Between a valve body and its end cap, both 38 x 58 mm in section, sits a block that houses the spring which centres the valve's spool. All distances run from the body's face.

The spring pack is 21.5 mm in diameter and must be held to 26 mm long at rest. The spool's 9 mm tail ends at 35 mm and carries a 14 mm clip, which moves 5 mm outward past the pack. A 31.6 mm piston pushes that tail and must land on this block after 5 mm, with up to 643 N. Two M4 screws pass through at 14.5 mm sideways and 22 mm up or down from the axis, upper left and lower right as seen from the cap. There is no air pressure inside. 10,000 are needed a year.

The length follows from the piston: 35 - 5 = 30 mm. A recess 26 mm deep leaves a 4 mm floor, whose inner side holds the spring pack and whose outer side stops the piston. If the floor took all 643 N in shear at the recess wall, the stress would be 643 / (π x 23.5 x 4) = 2.2 MPa.

The section is constant, so a hollow 6063-T6 extrusion gives the outside, the screw holes and the lightening voids at once. The voids lie above and below the axis and leave walls down to 2.5 mm, and the screw holes leave 2 mm to the side; level with the axis the block is solid, 7.25 mm thick beside the recess. After sawing, only the faces and the recess need machining.

The recess is 23.5 mm, 1 mm clear of the pack all round. The floor's 17 mm hole passes the 14 mm clip but still catches the 21.5 mm pack. Screw holes are 5 mm, since the screws only pass through. Recess depth matters most, because it sets the spool's centre and end play.

The part in build123d (millimetres):

```python
"""Spring housing. The face that lies on the body is z = 0."""

from build123d import *

HEIGHT, EDGE_R = 58, 1.2
WIDTH = 38
HOUSING_L = 30
SCREW_Y, SCREW_Z = 14.5, 22  # sideways and up or down from the axis
SCREWS = [(-SCREW_Y, SCREW_Z), (SCREW_Y, -SCREW_Z)]
SCREW_VOID = 5
RECESS_D = 23.5
RECESS_L = 26
TAIL_HOLE = 17
WALL = 2.5
CORE_R = 1.8
UP = (Align.CENTER, Align.CENTER, Align.MIN)


def housing_section():
    with BuildSketch() as voids:  # they leave at least WALL to the outside, the recess and the screw holes
        Rectangle(WIDTH - 2 * WALL, HEIGHT - 2 * WALL)
        SlotOverall(WIDTH - WALL, RECESS_D + 2 * WALL, mode=Mode.SUBTRACT)
        with Locations(*SCREWS):
            Circle(SCREW_VOID / 2 + WALL, mode=Mode.SUBTRACT)
        fillet(voids.vertices(), CORE_R)
    with BuildSketch() as section:
        RectangleRounded(WIDTH, HEIGHT, EDGE_R)
        Circle(TAIL_HOLE / 2, mode=Mode.SUBTRACT)
        add(voids.sketch, mode=Mode.SUBTRACT)
        with Locations(*SCREWS):
            Circle(SCREW_VOID / 2, mode=Mode.SUBTRACT)
    return section.sketch


section = housing_section()
with BuildPart() as housing:
    extrude(section, HOUSING_L)
    Cylinder(RECESS_D / 2, RECESS_L, align=UP, mode=Mode.SUBTRACT)

result = housing.part
```
